This is the outer skin of a boarding step at the corner of a container vehicle. x runs from the end of the wheel arch toward the nose; heights are from the ground.

- The arch's skin ends at x = 0. The nose's shell starts at 1,203.
- The steered wheel's tyre, 1,350 across, has its middle at (-660, 675) and so reaches x = 15 when it runs straight. Turned, it reaches further, but only behind the skin.
- The upper step's surface is at 1,260 and ends at x = 985. Beyond it the skin meets a cover whose underside is at 1,451.
- A foot pocket, welded on behind and loaded with 1,500 N, opens from x = 115 to 1,000, at 665 to 960.
- Stop button at (1,095, 1,317): 56 body, with four M6 screws 42 each way from its centre, put in from outside.
- Turn lamp at (1,015, 1,060), drawn on from behind by one M8 screw, with its lead 16 beside it.
- The frame offers two M8 threads at (1,090, 606) and (1,090, 738), up to 3 out of place.
- Ground clearance 450. Outdoors. 240 a year.

The skin carries the button, the lamp and the foot pocket. The pocket's 1,500 N pulls on the 245 of sheet beside the opening with only 1,500 / (3 x 245) = 2 MPa, but it acts behind the skin and so bends it too; that is to be tested. The skin is one flat sheet of 3 mm S235, laser-cut with every opening in the same pass, and painted.

It runs from 5 past the arch to x = 1,200, which leaves 3 before the nose. Its lower edge is at 500. The top steps from 1,260 up to 1,451 at x = 985, following the tread and then the cover. The lower corner by the wheel is cut back to x = 70, 55 clear of the tyre, up to 1,165; from there the edge slopes out to x = 5 at 1,238.

The pocket's opening is cut to its full 885 x 295. The button gets a 60 hole and four 8.7 holes for clinch nuts, as its screws come from outside. The lamp gets a 9 hole and an 8 one; the lead in the second keeps it from turning.

The two frame holes are 15 on M8 screws, which takes up 3.5 each way. Each screw needs a large washer, 24 x 2, as its head of 13 would pass through the hole. The skin has no drain hole, as the space behind it is open below and holds no water.

The model, in CadQuery:

```python
"""Step side. x is counted from the vehicle's middle, so the brief's x = 0 lies at ARCH_FOOT, 6200; z is the height from the ground, and the skin's outer face is at y = 1290."""

import cadquery as cq

BODY_Y = 1290
CLINCH_D = 8.7
WIDE = {8: 15, 12: 20}
SKIN_IN = BODY_Y - 3
ARCH_FOOT = 6200
STEP_REAR = 6270
STEP_FRONT = 7185
SEAM_X = 7400
STEP_LOW = 500
TREAD_Z = 1260
POCKET_X = (6375, 7140)
POCKET_Z = (665, 960)
POCKET_FLARE = 60
STOP_BUTTON, TURN_LAMP, STEP_SCREWS = (7295, 1317), (7215, 1060), [(7290, 606), (7290, 738)]
NOSE_TOP = 1455
COVER_T = 4
COVER_UNDER = NOSE_TOP - COVER_T
LEAD = 16
LEAD_D = 8
CLEAR = {3: 3.4, 4: 4.5, 5: 5.5, 6: 6.6, 8: 9, 10: 11, 12: 13.5, 16: 17.5, 20: 22, 24: 26, 30: 31}

STEP_X = (ARCH_FOOT + 5, STEP_FRONT)
STOP_BUTTON_SCREWS = [(u, v) for u in (-42, 42) for v in (-42, 42)]


def make_step_side():
    return (
        cq.Workplane("XZ", origin=(0, BODY_Y, 0))
        .polyline([
            (STEP_REAR, STEP_LOW),
            (SEAM_X, STEP_LOW),
            (SEAM_X, COVER_UNDER),
            (STEP_FRONT, COVER_UNDER),
            (STEP_FRONT, TREAD_Z),
            (STEP_X[0], TREAD_Z),
            (STEP_X[0], TREAD_Z - 22),
            (STEP_REAR, 1165),
        ])
        .close()
        .extrude(BODY_Y - SKIN_IN)
        .pushPoints([(sum(POCKET_X) / 2, sum(POCKET_Z) / 2)])
        .rect(POCKET_X[1] - POCKET_X[0] + 2 * POCKET_FLARE, POCKET_Z[1] - POCKET_Z[0])
        .cutThruAll()
        .pushPoints([STOP_BUTTON])
        .circle(60 / 2)
        .cutThruAll()
        .pushPoints([(STOP_BUTTON[0] + u, STOP_BUTTON[1] + v) for u, v in STOP_BUTTON_SCREWS])
        .circle(CLINCH_D / 2)
        .cutThruAll()
        .pushPoints([TURN_LAMP])
        .circle(CLEAR[8] / 2)
        .cutThruAll()
        .pushPoints([(TURN_LAMP[0] + LEAD, TURN_LAMP[1])])
        .circle(LEAD_D / 2)
        .cutThruAll()
        .pushPoints(STEP_SCREWS)
        .circle(WIDE[8] / 2)
        .cutThruAll()
    )


result = make_step_side()
```
